This is the long side wall of a welding cart's cabinet, the side where the gas cylinder stands. Seen from outside, measure x from the wall's middle and heights from the workshop floor.

The wall closes the space between two steel corner posts, whose edges stand at x ±520 and are turned 20 mm inward. Above and below it is welded to flat flanges at heights 776 and 199. The cylinder, 219 across, stands in front of x −300. Its two straps are held by M8 screws at x −445 and −155, heights 260 and 745, which go into bars behind the wall.

Cooling air leaves here too: about 110 m³/h, at no more than 4 m/s, through holes that keep out a 12.5 mm ball. A filter mat will cling to the inside by magnets. 300 a year.

The mat needs a magnetic wall and the posts need something to be welded to, so this is 1.5 mm DC01 sheet, punched and then folded.

It is 1,040 wide and 577 high. Both upright edges are folded back 20 mm, to lie against the posts' flanges; spot welds there stay out of sight, and the folds stiffen the sheet. Top and bottom stay plain, for stitch welds to the flanges.

The vents are 288 holes of 7 mm in staggered rows, 16 mm apart. Their area is 0.0111 m², so 110 m³/h leaves at 2.8 m/s. One punch makes them all. The field lies between x 8 and 392, clear of the cylinder, whose edge is at −190. Four 9 mm holes pass the strap screws.

The part in CadQuery (millimetres):

```python
"""Far wall."""

import cadquery as cq

CLEAR = {3: 3.4, 4: 4.5, 5: 5.5, 6: 6.6, 8: 9, 10: 11, 12: 13, 16: 17}  # clearance holes
CART_LENGTH = 1200
CASTER_HEIGHT = 169
FLOOR_RIM = 20
FLOOR_PLATE = 6
DECK_RIM = 30
DECK_PLATE = 10
DECK = 820
FLOOR = CASTER_HEIGHT + FLOOR_RIM + FLOOR_PLATE
BODY_TOP = DECK - DECK_PLATE - DECK_RIM
LEDGE = 4
WALL = 1.5
POST_LEG = 80
RETURN = 20
WALL_LOW, WALL_HIGH = FLOOR + LEDGE, BODY_TOP - LEDGE
VENT, VENT_PITCH = 7, 16
FAR_VENTS = (200, 420, 24, 12)
CYLINDER_AT = (-470, 300)
STRAP_HEIGHTS = (260, 745)
STRAP_SPAN = 290


def vent_field(x, y, columns, rows):
    """Staggered vent holes about a middle."""
    return [(x + (i - (columns - 1) / 2 + (k % 2) / 2 - 0.25) * VENT_PITCH, y + (k - (rows - 1) / 2) * VENT_PITCH) for k in range(rows) for i in range(columns)]


def wall(side, plain=(), vents=()):
    """A wall between two posts, with its plain holes (place, diameter) and vents."""
    half = side / 2 - POST_LEG
    base = cq.Workplane("XY", origin=(0, WALL_LOW, -RETURN))
    inside = (
        base.box(2 * (half - WALL), WALL_HIGH - WALL_LOW, RETURN - WALL, centered=(True, False, False))
        .edges("|Y and >Z")
        .fillet(WALL)
    )
    body = (
        base.box(2 * half, WALL_HIGH - WALL_LOW, RETURN, centered=(True, False, False))
        .edges("|Y and >Z")
        .fillet(2 * WALL)
        .cut(inside)
    )
    for at, diameter in plain:
        body = body.cut(cq.Workplane("XY").pushPoints([at]).circle(diameter / 2).extrude(-WALL))
    if vents:
        body = body.cut(cq.Workplane("XY").pushPoints(vent_field(*vents)).circle(VENT / 2).extrude(-WALL))
    return body


STRAP_BOLTS = [(-CYLINDER_AT[1] + x, height) for height in STRAP_HEIGHTS for x in (-STRAP_SPAN / 2, STRAP_SPAN / 2)]
FAR_HOLES = [(at, CLEAR[8]) for at in STRAP_BOLTS]

result = wall(CART_LENGTH, FAR_HOLES, vents=FAR_VENTS)
```
